The front of an operator's platform is railed by a hoop of 100 mm round tube, and this bar crosses the opening in its upper half. The hoop's legs stand 1,300 mm apart between centre lines. Its top centre line is 1,720 mm above the floor, and its corners are bent to 150 mm on the centre line. Below, the upper edge of a knee rail lies at 835 mm.

Someone may fall against the bar: it must take 500 N at mid-length, square to the hoop. It should also stiffen the hoop against leaning sideways. The platform travels with a milling machine, indoors. Four bars a year.

A diagonal does both jobs: it divides the opening and triangulates the hoop. This one is a flat bar, 55 × 10 mm, sloping at 30° with its middle 1,315 mm above the floor. It runs from one upper corner to the opposite leg, about 970 mm up.

Alone, the diagonal does not make the front safe. Beside the leg where it is high, it leaves nearly 790 mm open above the knee rail, whose 835 mm is 265 short of a guard rail's usual 1,100: someone can pitch out there, ahead of the moving platform. So a level bar, also 55 mm wide and 1,200 mm long, runs from leg to leg with its upper edge 1,100 mm above the floor. It leaves 210 mm open above the knee rail, and 500 N at its middle gives 164 MPa.

Both bars are cut in one piece from 10 mm plate. That wastes more plate than two separate bars, which matters little at four a year, and it saves a joint where they cross. The platform's rear hoop has the same knee rail and nothing above it, so its designer is asked to weld in a second of these pieces there.

Between the legs the sloping bar is at most 1,200 / cos 30° = 1,386 mm long. Taken as simply supported, 500 N at the middle gives 189 MPa, below mild steel's 235. An 8 mm bar would reach 295 MPa.

The ends follow the inside of the hoop, one of them round the bend. Such an outline is awkward to saw, but costs nothing extra on the laser, and it leaves a close joint for welding.

The part in FreeCAD (millimetres):

```python
"""Brace: a sloping and a level bar in one piece. Its ends are cut to the inside of the hoop."""

import FreeCAD as App
import Part
from FreeCAD import Vector

PLATFORM = (1400, 1800, 8)
HOOP_TUBE, HOOP_H, HOOP_BEND = (100, 5), 1720, 150  # one at the front and one at the rear; sizes of the middle line
HOOP_W = PLATFORM[0] - HOOP_TUBE[0]
BRACE, BRACE_ANGLE, BRACE_Z = (55, 10), 30, 1315
LEVEL_TOP = 1100  # the level bar's upper edge, above the floor: a guard rail's height

width = HOOP_W - HOOP_TUBE[0]
height = 2 * HOOP_H - HOOP_TUBE[0]

inside = Part.makeBox(width, height, BRACE[1], Vector(-width / 2, -height / 2, -BRACE[1] / 2))
corners = [e for e in inside.Edges if e.BoundBox.ZLength > BRACE[1] / 2]
inside = inside.makeFillet(HOOP_BEND - HOOP_TUBE[0] / 2, corners)

sloping = Part.makeBox(2 * HOOP_W, BRACE[0], BRACE[1], Vector(-HOOP_W, -BRACE[0] / 2, -BRACE[1] / 2))
sloping.rotate(Vector(0, 0, 0), Vector(0, 0, 1), -BRACE_ANGLE)
sloping.translate(Vector(0, BRACE_Z, 0))

level = Part.makeBox(width, BRACE[0], BRACE[1], Vector(-width / 2, LEVEL_TOP - BRACE[0], -BRACE[1] / 2))

brace = inside.common(sloping).fuse(level).removeSplitter()

result = brace
Part.show(result)
```
